To feed a mill's quill by power, this worm takes its motion from the spindle and drives a 25-tooth bronze wheel of module 1, whose level axis passes 42.5 mm from the spindle's; one spindle turn must move the wheel by one tooth, and the wheel's teeth are cut for a right-hand worm. With heights taken from the wheel's axis, the spindle's 23 x 28 x 6 splines turn the worm and slide 127 mm through it, and a 40 x 62 x 12 bearing carries it from 7.5 to 19.5 mm below, in a carrier whose top, with a 56 mm hole, lies 5.5 mm below. A hub overhead comes down to 5.7 mm above, a shield lies 26 mm below, the wheel resists with up to 1.7 N m (estimate), oil drips past from above, and 2,500 a year are required.

The axes are 42.5 mm apart and the wheel's pitch diameter is 25, so the worm's is 2 x 42.5 - 25 = 60 mm. A single thread gives one tooth a turn. C45 runs well against bronze, and the thread is cut on the lathe with the rest; the splined hole is broached.

Only 11.2 mm are free between the carrier and the hub overhead. The threaded part is therefore 9 mm long, almost three turns, and clears both by at least 1 mm.

A 46 mm neck passes through the carrier's 56 mm hole and ends as a shoulder on the bearing. A groove below the bearing takes a retaining ring. Between them they hold the worm against the wheel's push of 1.7 N m / 12.5 mm = 136 N, up or down.

The splined hole has 0.06 mm of play, so the spindle can slide while it drives. The foot ends 24.5 mm below the wheel's axis, 1.5 above the shield.

The part in CadQuery (millimetres):

```python
"""Feed drive worm. Its bearing lies between a shoulder and a retaining ring."""

from math import asin, cos, degrees, pi, radians, sin, tan
import cadquery as cq

BOTH = (-1, 1)


def polar(r, angle):
    return r * cos(radians(angle)), r * sin(radians(angle))


BEARING = {6908: (40, 62, 12)}
RUN = 0.06
SNUG = 0.02
SPLINE = (6, 23, 28, 6)  # ISO 14: count, root, outside, width
FEED_MODULE = 1
DRIVE_WORM_D = 60
CRADLE_Z = 138
CARRIER_Z = 118.5
DRIVE_WORM_L = 9


def worm_thread(module, pitch_d, length):
    """A single right-hand thread about z, with a groove on +x at z = 0."""
    lead, r = pi * module, pitch_d / 2
    inner, outer = -1.25 * module, 1.2 * module
    half = lambda out: lead / 4 + 0.03 * module + out * tan(radians(20))
    turn = (
        cq.Workplane("XZ")
        .polyline([
            (r + inner, -half(inner)),
            (r + outer, -half(outer)),
            (r + outer, half(outer)),
            (r + inner, half(inner)),
        ])
        .close()
        .sweep(cq.Wire.makeHelix(lead, lead, r), isFrenet=True)
        .rotate((0, 0, 0), (0, 0, 1), 90)
    )
    worm = cq.Workplane("XY").circle(pitch_d / 2 + module).extrude(length / 2, both=True)
    reach = int(length / 2 / lead) + 2
    for k in range(-reach, reach):
        worm = worm.cut(turn.translate((0, 0, (k + 0.25) * lead)))
    return worm


def worm_ends(worm, module, pitch_d, length):
    """Chamfers take the feather edges off the thread."""
    root = pitch_d / 2 - 1.5 * module
    for s in BOTH:
        worm = worm.cut(
            cq.Workplane("XZ")
            .polyline([
                (root, s * length / 2),
                (root + 3 * module, s * length / 2),
                (root + 3 * module, s * (length / 2 - 2 * module)),
            ])
            .close()
            .revolve(360, (0, 0, 0), (0, 1, 0))
        )
    return worm


def spline_outline(workplane, play=0):
    count, root, outside, width = SPLINE
    (r0, h0), (r1, h1) = [(d / 2, degrees(asin((width + play) / d))) for d in (root + play, outside + play)]
    sketch = workplane.moveTo(*polar(r0, -h0))
    for k in range(count):
        a = 360 * k / count
        sketch = (
            sketch.lineTo(*polar(r1, a - h1))
            .threePointArc(polar(r1, a), polar(r1, a + h1))
            .lineTo(*polar(r0, a + h0))
            .threePointArc(polar(r0, a + 180 / count), polar(r0, a + 360 / count - h0))
        )
    return sketch.close()


WORM_GROOVE, WORM_FOOT = (CARRIER_Z - CRADLE_Z - 1.85, CARRIER_Z - CRADLE_Z), CARRIER_Z - CRADLE_Z - 5
HUB_RING = (37.5, 46, 1.75)
EDGE = 0.5

worm = worm_thread(FEED_MODULE, DRIVE_WORM_D, DRIVE_WORM_L)
worm = worm_ends(worm, FEED_MODULE, DRIVE_WORM_D, DRIVE_WORM_L)

seat_r = (40 + SNUG) / 2
shoulder = WORM_GROOVE[1] + BEARING[6908][2]
shaft = (
    cq.Workplane("XZ")
    .polyline([
        (0, WORM_FOOT),
        (20 - EDGE, WORM_FOOT),
        (20, WORM_FOOT + EDGE),
        (20, WORM_GROOVE[0]),
        (HUB_RING[0] / 2, WORM_GROOVE[0]),
        (HUB_RING[0] / 2, WORM_GROOVE[1]),
        (seat_r, WORM_GROOVE[1]),
        (seat_r, shoulder),
        (23, shoulder),
        (23, 0),
        (0, 0),
    ])
    .close()
    .revolve(360, (0, 0, 0), (0, 1, 0))
)

bore = spline_outline(cq.Workplane("XY", origin=(0, 0, WORM_FOOT)), RUN).extrude(5 - WORM_FOOT)

result = worm.union(shaft).cut(bore)
```
